The wearer of a prosthetic hand presses this part to change grip, and two blue lamps behind it must shine through. Heights count from the circuit board below it, which is 17 mm wide and 32 mm long. A fixed rim above has an 18 mm bore from 2.75 to 5.65 mm high, and the opening under the rim is 20.25 mm across. On the board stands a switch 1.9 mm high, its housing 1.4 mm, that closes after 0.25 mm and must not be pressed more than 0.55 mm. Two foam blocks, 2.5 mm high when free, stand 7 mm either side of the centre. The part must not fall out, rattle or pass a knock on to the switch. It sees sweat and rain. Quantity: 200 yearly.

Light has to pass and only 200 are needed, so the lens is turned from tinted acrylic rod and polished.

The upper part is 17.8 mm across, with 0.1 mm of play in the rim, and ends 0.1 mm below the rim's top. Below, it widens to 19.6 mm. That shoulder is caught under the rim, and the foam, squeezed from 2.5 to 1.95 mm, holds it up there without rattle.

A recess of 17.6 mm leaves the lens's underside 1.95 mm above the board, just 0.05 mm off the switch. Round it stands a skirt 1 mm thick that ends 0.45 mm above the board. It lands on the board's two long ends, so that a harder knock goes into the board. A skirt that ends 0.6 mm above the board, to use the switch's full 0.55 mm, comes too late: after 0.55 mm of travel the underside meets the switch's housing, with the skirt still 0.05 mm off the board, and the knock goes into the switch. With the longer skirt the underside stops 0.1 mm clear of the housing, and the switch at 0.4 mm, 0.15 mm short of its limit and 0.15 mm past the point where it closes.

CAD program (CadQuery, mm):

```python
"""Button lens. Foam holds it up against the rim; under a knock its skirt lands on the board and spares the switch.

z points up, out of the hand; the top of the circuit board lies at z = 15.85, not at 0.
"""

import cadquery as cq

LEAD_IN = 0.3
LENS_D = 18
RIM_TOP = 21.5
RIM_BOTTOM = 18.6
LENS_SKIRT_D = 19.6
LENS_RECESS_D = 17.6
LENS_UNDERSIDE = 17.8
SWITCH_HEIGHT = 1.9
SWITCH_STROKE = 0.55
SWITCH_SPARE = 0.15  # the skirt lands so far short of the full stroke, before the underside meets the switch's housing
BUTTON_GAP = 0.05
BUTTON_BOARD_TOP, BUTTON_TRAVEL = LENS_UNDERSIDE - BUTTON_GAP - SWITCH_HEIGHT, BUTTON_GAP + SWITCH_STROKE - SWITCH_SPARE
SKIRT_BOTTOM = BUTTON_BOARD_TOP + BUTTON_TRAVEL

lens = (
    cq.Workplane("XY", origin=(0, 0, SKIRT_BOTTOM))
    .circle(LENS_SKIRT_D / 2)
    .extrude(RIM_BOTTOM - SKIRT_BOTTOM)
    .faces(">Z")
    .workplane()
    .circle((LENS_D - 0.2) / 2)
    .extrude(RIM_TOP - 0.1 - RIM_BOTTOM)
    .faces(">Z")
    .edges()
    .chamfer(LEAD_IN)
    .faces("<Z")
    .workplane()
    .circle(LENS_RECESS_D / 2)
    .cutBlind(-(LENS_UNDERSIDE - SKIRT_BOTTOM))
)

result = lens
```
